- One half of the ball that houses a drone's zoom and thermal camera, and the half that its pitch motor turns.
- Datum: ball centre; x along the pitch axis, the camera looks toward -y.
- Camera: a round plate, 44 mm across and 2 mm thick, with its front at y = -35. Lenses stand 2.5 mm out of it, within radius 20. Behind it is a body 26 mm wide, 28 high and 57 long. 115 g.
- The other half meets it at x = 0, with screws along x at y = 10, z = ±27.
- Pitch motor: 35 mm across; its turning face lies at x = 26, with M2.5 threads on a 20 mm circle. A thin lead comes through its middle.
- The fork around it leaves a radius of 46.9 mm, and ends at x = 42.
- 0.2 N m peak, rain, 100 a year.

A hollow half ball with a sunk motor seat would need a costly mould, so at 100 a year it is powder-printed in PA12.

The outside is a sphere of radius 44, cut flat at x = 39, which leaves 3 mm to the fork. Walls are 2 mm, and 1.75 mm round the motor. The motor sits 13 mm deep in a 36.5 mm pocket, so the fork can stay narrow. The pocket's 4 mm floor takes the screws from inside, and an 8 mm hole passes the lead.

The front is flat at y = -37 and 5.5 mm thick. A groove in it, 2.2 mm wide, traps the camera's plate when the halves close, so the camera needs no screws of its own. Plate and groove are round, though, and the camera could still turn about its line of sight, so it is set level and glued into this half with silicone. A 40 mm opening clears the lenses. Two 8 mm posts with pilot holes take the screws from the other half. If they ended flat at x = 28.5, only a fifth of their section, 10 mm², would meet the curved wall, and a side push of some 10 N at the free end would snap one off. So they run on to a sphere of radius 43, halfway through the wall, and their whole section, 50 mm², joins it.

The print alone doesn't keep rain out: the halves meet in a plain butt joint, the camera's plate lies loose in its groove, and the lead's hole opens into the ball. So at assembly neutral-curing silicone, which spares the electronics, goes into the hole round the lead and over the heads of the motor's screws, which the camera then hides; next all round the camera's plate, and last on the seam and the posts' ends. It stays out of the motor, where the lead twists as the camera pitches. To open the ball, one must cut the seam, and seal it anew.

The other half's posts still end flat, 28.5 mm from the seam. They are held just as weakly as these would be if they ended there, and the wells of the screws run through them and open into the ball. Its designer is asked to carry them on to the same sphere of radius 43, which closes the wells off from the camera.

The model, in FreeCAD:

```python
"""Right camera shell."""

from math import cos, radians, sin
import FreeCAD as App
import Part
from FreeCAD import Vector

CLEAR = {2.5: 2.9, 3: 3.4, 4: 4.5, 5: 5.5}
PILOT = {2.2: 1.75, 2.9: 2.3}  # for thread-forming screws
BALL_R = 44
BALL_SIDE = 39
BALL_FACE = -37
BALL_FLAT = 26
GIMBAL_MOTOR_D = 35
GIMBAL_PCD = 20
GIMBAL_SCREWS = [(GIMBAL_PCD / 2 * cos(radians(a)), GIMBAL_PCD / 2 * sin(radians(a))) for a in range(45, 360, 90)]
BALL_SCREWS = [(10, -27), (10, 27)]
X = Vector(1, 0, 0)
Y = Vector(0, 1, 0)


def span(half):
    return -half, half


def block(x, y, z):
    """A box between pairs of coordinates."""
    low, size = [min(p) for p in (x, y, z)], [abs(p[1] - p[0]) for p in (x, y, z)]
    return Part.makeBox(*size, Vector(*low))


def bosses(points, along, d, length):
    return [Part.makeCylinder(d / 2, length, Vector(*p), along) for p in points]


SCREW_GRIP = 4


def ball_slice(r, x0, x1, face):
    ball = Part.makeSphere(r, Vector(0, 0, 0), X)
    return ball.common(block((x0, x1), (face, r + 1), span(r + 1)))


def ball_posts(side):
    """The screws' posts. They end halfway through the ball's wall, so that their whole section joins it."""
    posts = bosses([(0, y, z) for y, z in BALL_SCREWS], X * side, 8, BALL_SIDE)
    ball = Part.makeSphere(BALL_R - 1, Vector(0, 0, 0), X)
    return [post.common(ball) for post in posts]


def ball_half(side):
    """Half of the camera's shell; a groove behind its face holds the core's front plate."""
    half = ball_slice(BALL_R, 0, side * BALL_SIDE, BALL_FACE)
    half = half.cut(ball_slice(BALL_R - 2, -side, side * (BALL_SIDE - 2), BALL_FACE + 5.5))
    half = half.cut(bosses([(0, BALL_FACE, 0)], Y, 40, 6))
    half = half.cut(bosses([(0, BALL_FACE + 1.9, 0)], Y, 44.2, 2.2))
    return half.fuse(ball_posts(side)).removeSplitter()


shell = ball_half(1)
shell = shell.fuse(
    bosses([(BALL_FLAT - SCREW_GRIP, 0, 0)], X, GIMBAL_MOTOR_D + 5, BALL_SIDE - BALL_FLAT + SCREW_GRIP)
).removeSplitter()
shell = shell.cut(bosses([(BALL_FLAT, 0, 0)], X, GIMBAL_MOTOR_D + 1.5, BALL_R))
shell = shell.cut(bosses([(0, y, z) for y, z in BALL_SCREWS], X, PILOT[2.2], 9))
shell = shell.cut(bosses([(BALL_FLAT, y, z) for y, z in GIMBAL_SCREWS], -X, CLEAR[2.5], SCREW_GRIP))
shell = shell.cut(bosses([(BALL_FLAT, 0, 0)], -X, 8, SCREW_GRIP))

result = shell.removeSplitter()
Part.show(result)
```
